- The operator turns this by hand, 45 degrees, to trip a breaker. Its position must be visible from the front.
- Datum: front face of the fixed round bearing behind it.
- That bearing is 41 mm across and stands 14 mm out from the panel. Dust should not fall straight into the joint.
- A plain 10 mm steel spindle ends 16.3 mm in front of the datum. A shoulder behind the bearing keeps it from coming forward; only this part keeps it from sliding back. The part must turn it and come off for service.
- The spindle's return spring resists with up to about 0.3 N m.
- The spindle is earthed, and so must any metal be that the hand touches.
- 1,000 a year, with no money for a mould.

Without a mould, a knob turned from 11SMnPb30 bar is the simple answer, and it is earthed through the spindle. At 45 mm diameter the spring's 0.3 N m needs about 13 N at the rim.

The back is hollowed to 41.5 mm, 4.3 mm deep. It overlaps the bearing by 4 mm with 0.3 mm left in front, so the joint is covered and turns freely. The 0.3 mm is also the spindle's end play: pushed in, the knob rubs on the bearing's face, which does no harm over 45 degrees by hand.

A 10.1 mm bore takes 16 mm of the spindle and ends blind, so the front stays closed. The length of 26 mm leaves 5.7 mm there. A radial M5 thread takes a set screw that grips the spindle and lets the knob come off.

A groove across the front, 34 mm long, 2 wide and 1 deep, shows the position. The front edge has a 2.5 mm chamfer for the fingers.

CAD program (OpenSCAD, mm):

```openscad
// Knob. z = 0 is its back, 4 mm behind the bearing's front face; z points at the operator.

$fn = 96;

CUT_PLAY = 0.3;
KNOB_D = 45;
KNOB_L = 26;
KNOB_GAP = 10;
KNOB_CHAMFER = 2.5;
MARK_L = 34;
MARK_W = 2;
MARK_H = 1;
KNOB_BORE = 41.5;
KNOB_SOCKET = 16;
KNOB_SCREW_AT = 13;
BEZEL_H = 14;
KNOB_CUP = BEZEL_H + CUT_PLAY - KNOB_GAP;
KNOB_HOLE = 10.1;
EPS = 0.01;

// A length of one diameter along z.
module barrel(d, start, end) {
    translate([0, 0, start])
        cylinder(d = d, h = end - start);
}

// Turns a piece's z to -y, square to the knob's axis.
module forward(x, y, z) {
    translate([x, y, z])
        rotate([90, 0, 0])
            children();
}

module slot(length, width) {
    hull()
        for (side = [-1, 1])
            translate([side * (length - width) / 2, 0])
                circle(d = width);
}

module knob() {
    difference() {
        rotate_extrude()
            polygon([
                [0, 0],
                [KNOB_D / 2, 0],
                [KNOB_D / 2, KNOB_L - KNOB_CHAMFER],
                [KNOB_D / 2 - KNOB_CHAMFER, KNOB_L],
                [0, KNOB_L]
            ]);
        barrel(KNOB_BORE, -EPS, KNOB_CUP);
        barrel(KNOB_HOLE, -EPS, KNOB_CUP + KNOB_SOCKET);
        translate([0, 0, KNOB_L - MARK_H])
            linear_extrude(MARK_H + EPS)
                slot(MARK_L, MARK_W);
        forward(0, 0, KNOB_SCREW_AT)
            barrel(5, 0, KNOB_D);
    }
}

knob();
```
